An air cylinder stands upright on this part, rod down, and presses a welding head downwards. The part ties it to a vertical steel post behind.

Take the cylinder's axis as datum. The cylinder's foot is 90 mm square, with a 40 mm collar 18 mm long below it and four M10 threads on a 70 mm square. The post's top edge is 100 mm wide and runs from 75 to 95 mm behind the axis. It has four M10 threads, 85 mm behind the axis, at 13 and 38 mm to each side.

The cylinder pushes with 3,010 N, so it tries to lift off with the same force. On assembly it must be able to shift 1 mm any way until its rod runs free. Workshop air, 60 a year.

This is a short cantilever: the lifting force acts 85 mm ahead of the post's screws.

I use S235 bright flat, 20 mm thick, sawn to 105 x 147.5 mm. Its drawn faces are flat enough for cylinder and post, so only holes and edge chamfers remain to be made. At the row of four 11 mm screw holes, 61 mm of width is left. The stress there is at most 3,010 x 85 / (61 x 20² / 6) = 63 MPa. A 12 mm plate would reach 175 MPa.

Prying about the post's back edge loads each M10 with 3,010 x 95 / 10 / 4 = 7.1 kN, which an ordinary 8.8 screw carries.

The collar passes through a 42 mm hole, and the cylinder's screws through 12 mm holes. Both give the 1 mm of shift. The screws go in from below.

The model, in build123d:

```python
"""Shelf."""

import math
from collections import namedtuple
from build123d import *

DOWN = (0, 0, -1)
SIDES = (-1, 1)
CUT = Mode.SUBTRACT
EDGE = 0.5  # lead-in chamfer of reamed holes; this part has none
PITCH = {3: 0.5, 4: 0.7, 5: 0.8, 6: 1, 8: 1.25, 10: 1.5, 12: 1.75, 16: 2}  # ISO 261 coarse
CLEAR = {3: 3.4, 4: 4.5, 5: 5.5, 6: 6.6, 8: 9, 10: 11}  # ISO 273 medium
PLATE_BREAK = 0.5
Bore = namedtuple("Bore", "kind d depth along at through pitch")


def holes(kind, d, depth, along, spots, through=True, pitch=None):
    """Like holes: "drill", "tap", "ream", or "sink" with a flat floor."""
    return [Bore(kind, d, depth, tuple(along), tuple(at), through, pitch or PITCH.get(d)) for at in spots]


def corners(w, h, z, x=0, y=0):
    return [(x + i * w / 2, y + j * h / 2, z) for i in SIDES for j in SIDES]


CARRIAGE_Y, CARRIAGE_T = 35, 11
CARRIAGE_BACK = CARRIAGE_Y + CARRIAGE_T
BLOCK_H = 30
POST_T = 20
POST_STEP = 1
RAIL_SEAT = CARRIAGE_BACK + BLOCK_H
POST_BACK = RAIL_SEAT - POST_STEP + POST_T
SHELF_BOLTS = [(s * x, POST_BACK - POST_T / 2) for x in (13, 38) for s in SIDES]
TIE = 70
GLAND_D = 40
SHELF_W, SHELF_T = 105, 20
FLOAT = 1  # the cylinder can be shifted by this much any way, until its rod runs free
SHELF_HOLES = (holes("sink", GLAND_D + 2 * FLOAT, SHELF_T, DOWN, [(0, 0, SHELF_T)]) + holes("drill", 10 + 2 * FLOAT, SHELF_T, DOWN, corners(TIE, TIE, SHELF_T))
               + holes("drill", CLEAR[10], SHELF_T, DOWN, [(*at, SHELF_T) for at in SHELF_BOLTS]))


def block(x, y, z, mode=Mode.ADD):
    """A box between pairs of limits; a single number is a width about the middle."""
    spans = [s if isinstance(s, tuple) else (-s / 2, s / 2) for s in (x, y, z)]
    with Locations(tuple(sum(s) / 2 for s in spans)):
        Box(*(abs(b - a) for a, b in spans), mode=mode)


def drilled(hole):
    """Diameter and depth of a hole's drilling; a blind one runs on under a tap or reamer."""
    if hole.kind == "tap":
        return round(hole.d - hole.pitch + 0.01, 1), hole.depth + 3 * hole.pitch * (not hole.through)
    if hole.kind == "ream":
        return round(hole.d - 0.2, 1), hole.depth + (not hole.through)
    return hole.d, hole.depth


def drill(bores):
    tools = []
    for hole in bores:
        r, (core, deep) = hole.d / 2, drilled(hole)
        side = [(r + EDGE, 0), (r, EDGE)] if hole.kind == "ream" else [(r, 0)]
        side += [(r, hole.depth)]
        if not hole.through and hole.kind != "sink":
            side += [(core / 2, hole.depth), (core / 2, deep), (0, deep + core / 2 * math.tan(math.radians(20)))]  # a 140 degree point
        with BuildPart(mode=Mode.PRIVATE) as tool:
            with BuildSketch(Plane.XZ):
                Polygon(*dict.fromkeys([(0, 0), *side, (0, side[-1][1])]), align=None)
            revolve(axis=Axis.Z)
        tools.append(Plane(hole.at, z_dir=hole.along) * tool.part)
    add(tools, mode=CUT)


with BuildPart() as shelf:
    block(SHELF_W, (-SHELF_W / 2, POST_BACK), (0, SHELF_T))
    chamfer(shelf.edges().filter_by(Plane.XY), PLATE_BREAK)
    drill(SHELF_HOLES)

result = shelf.part
```
